Design half of an oil-filled chain case for a rover's screw drive. Two halves meet at a gasketed split, and I'd like one part number for both. Each half holds its own 12B chain, 24 to 15 teeth.

Datum: screw axis at the split face, x towards the motor.
- The outer face is at 60 mm. Sprockets and hubs reach 46 mm.
- Bearing carrier at x = 0: 96 mm spigot, six M8 on 120 mm.
- Motor plate at x = 442, sliding -2 to +8 mm: four M8 on 186 mm, sealed by a 145 x 2.5 O-ring.
- Jack block: two M6 at x = 340, y = ±14.
- Frame hangers: M8 at x = 320 and 440, y = ±93.

The chain pulls 4.1 kN and the bearing carries 2.7 kN. The lower end runs under water. The chain's joining link must be reachable in place. We need 40 halves a year and have no money for patterns.

Forty a year without patterns means milling from 6061 plate. The outline is a slot shape, 642 by 200 mm, with a 14 mm wall. Strength doesn't set that wall; the M6 joint screws do, since their 11 mm counterbores must fit in it.

Eight joint screws pass through along one edge and eight threads lie mirrored along the other. Turned over, the part therefore mates with itself. Two dowel holes on the centreline align the halves.

The cavity is 38 mm deep, 48 mm round the motor sprocket's hub and 55 mm in a sump beside the bearing. The floor left at the bearing is 22 mm thick, so the carrier's threads, drilled 18 mm deep, stay blind and keep the oil in.

The motor opening is 134 mm across, centred at x = 445, the middle of the plate's travel, with the O-ring groove round it. A 90 by 132 mm window gives access to the chain; a gasketed cover on ten M5 screws, also in blind threads, closes it. Two M10 ports serve for draining and for filling or breathing.

The part in FreeCAD (millimetres):

```python
"""Chain case. One half: its screws go in on the +y side, the other half's on the -y side."""

import math
import FreeCAD as App
import Part
from FreeCAD import Vector

CENTRES = 442
CASE_R = 100
CASE_WALL = 14
CASE_H = 60
CASE_POCKET, MOTOR_POCKET, SUMP_POCKET, SUMP = 38, 48, 55, (75, 165)
CASE_THREAD = (15, 18)  # tapped and drilled depth; blind, so the case keeps its oil
FACE_GROOVE = (72, 75.4)
FACE_GROOVE_DEPTH = 1.9
RIM_R = CASE_R - CASE_WALL / 2
CASE_SCREWS = [(x + RIM_R * math.cos(math.radians(a)), RIM_R * math.sin(math.radians(a))) for x, a in
               ((0, 155), (0, 105), (75, 90), (175, 90), (275, 90), (380, 90), (CENTRES, 70), (CENTRES, 25))]
CASE_DOWELS = [(-RIM_R, 0), (CENTRES + RIM_R, 0)]
CASE_PORTS = [(-80, 0), (325, 50)]  # drain; filler or breather
HANGER_SCREWS = [(x, s * RIM_R) for x in (320, 440) for s in (1, -1)]
TAKE_UP = (-2, 8)
OPENING_R, OPENING_X = 67, CENTRES + sum(TAKE_UP) / 2
JACK_X = 340
JACK_SCREWS_Y = (-14, 14)
WINDOW = (185, 275, -66, 66)
CARRIER_SPIGOT_R = 48
CARRIER_PCD = 120
Z = Vector(0, 0, 1)


def polar(r, angle):
    return r * math.cos(math.radians(angle)), r * math.sin(math.radians(angle))


def circle_of(pcd, count, start=0):
    return [polar(pcd / 2, start + 360 * k / count) for k in range(count)]


def slab(u0, u1, v0, v1, r, height):
    """A block on the XY plane with its upright edges rounded."""
    box = Part.makeBox(u1 - u0, v1 - v0, height, Vector(u0, v0, 0))
    return box.makeFillet(r, [e for e in box.Edges if e.BoundBox.ZLength > height / 2])


def drill(shape, d, depth, spots, way=Z):
    """Holes from spots along way; a thread is a hole of its major diameter."""
    return shape.cut([Part.makeCylinder(d / 2, depth, Vector(*p), way) for p in spots])


def case_outline(r, round_end=True):
    """A face around both centres; without its round end it stops square at the second centre."""
    a, b, c, d = Vector(0, -r, 0), Vector(CENTRES, -r, 0), Vector(CENTRES, r, 0), Vector(0, r, 0)
    end = Part.Arc(b, Vector(CENTRES + r, 0, 0), c) if round_end else Part.LineSegment(b, c)
    curves = [Part.LineSegment(a, b), end, Part.LineSegment(c, d), Part.Arc(d, Vector(-r, 0, 0), a)]
    return Part.Face(Part.Wire([curve.toShape() for curve in curves]))


PLATE_SCREWS = circle_of(2 * RIM_R, 4, 45)
JACK_SCREWS, JACK_THREAD, COVER_THREAD = [(JACK_X, y) for y in JACK_SCREWS_Y], (16, 19), (14, 17)
COVER_SCREWS = [(x, y) for x in (174, 230, 286) for y in (-77, -26, 26, 77) if not (WINDOW[0] < x < WINDOW[1] and abs(y) < WINDOW[3])]
CARRIER_SCREWS = circle_of(CARRIER_PCD, 6, 30)

case = case_outline(CASE_R).extrude(Z * CASE_H)

# The motor pocket forms the round end of the chain pocket
case = drill(case, 2 * (CASE_R - CASE_WALL), MOTOR_POCKET, [(CENTRES, 0)])
case = case.cut(case_outline(CASE_R - CASE_WALL, round_end=False).extrude(Z * CASE_POCKET))
case = case.cut(slab(*SUMP, CASE_WALL - CASE_R, CASE_R - CASE_WALL, 14, SUMP_POCKET))

# Carrier spigot bore with its lead-in
case = drill(case, 2 * CARRIER_SPIGOT_R, CASE_H, [(0, 0)])
case = case.cut(Part.makeCone(CARRIER_SPIGOT_R, CARRIER_SPIGOT_R + 1, 1, Vector(0, 0, CASE_H - 1)))

# Motor opening and its face groove
case = drill(case, 2 * OPENING_R, CASE_H, [(OPENING_X, 0)])
groove_base = Vector(OPENING_X, 0, CASE_H - FACE_GROOVE_DEPTH)
groove = Part.makeCylinder(FACE_GROOVE[1], FACE_GROOVE_DEPTH, groove_base)
groove = groove.cut(Part.makeCylinder(FACE_GROOVE[0], FACE_GROOVE_DEPTH, groove_base))
case = case.cut(groove)

case = case.cut(slab(*WINDOW, 12, CASE_H))
case = drill(case, 10, CASE_H, CASE_PORTS)
for sizes, depths, spots in (((8, 6.8), CASE_THREAD, CARRIER_SCREWS + [(CENTRES + x, y) for x, y in PLATE_SCREWS]),
                             ((6, 5), JACK_THREAD, JACK_SCREWS),
                             ((5, 4.2), COVER_THREAD, COVER_SCREWS)):
    for d, depth in zip(sizes, depths):
        case = drill(case, d, depth, [(x, y, CASE_H) for x, y in spots], -Z)
case = drill(case, 6.6, CASE_H, CASE_SCREWS)
case = drill(case, 11, 6.5, [(x, y, CASE_H) for x, y in CASE_SCREWS], -Z)
case = drill(case, 6, 18, [(x, -y) for x, y in CASE_SCREWS])
case = drill(case, 5, 22, [(x, -y) for x, y in CASE_SCREWS])
case = drill(case, 6, 10, CASE_DOWELS)
case = drill(case, 5.8, 12, CASE_DOWELS)
case = drill(case, 8, 20, [(x, y, CASE_H) for x, y in HANGER_SCREWS], -Z)
case = drill(case, 6.8, 24, [(x, y, CASE_H) for x, y in HANGER_SCREWS], -Z)

result = case.removeSplitter()
Part.show(result)
```
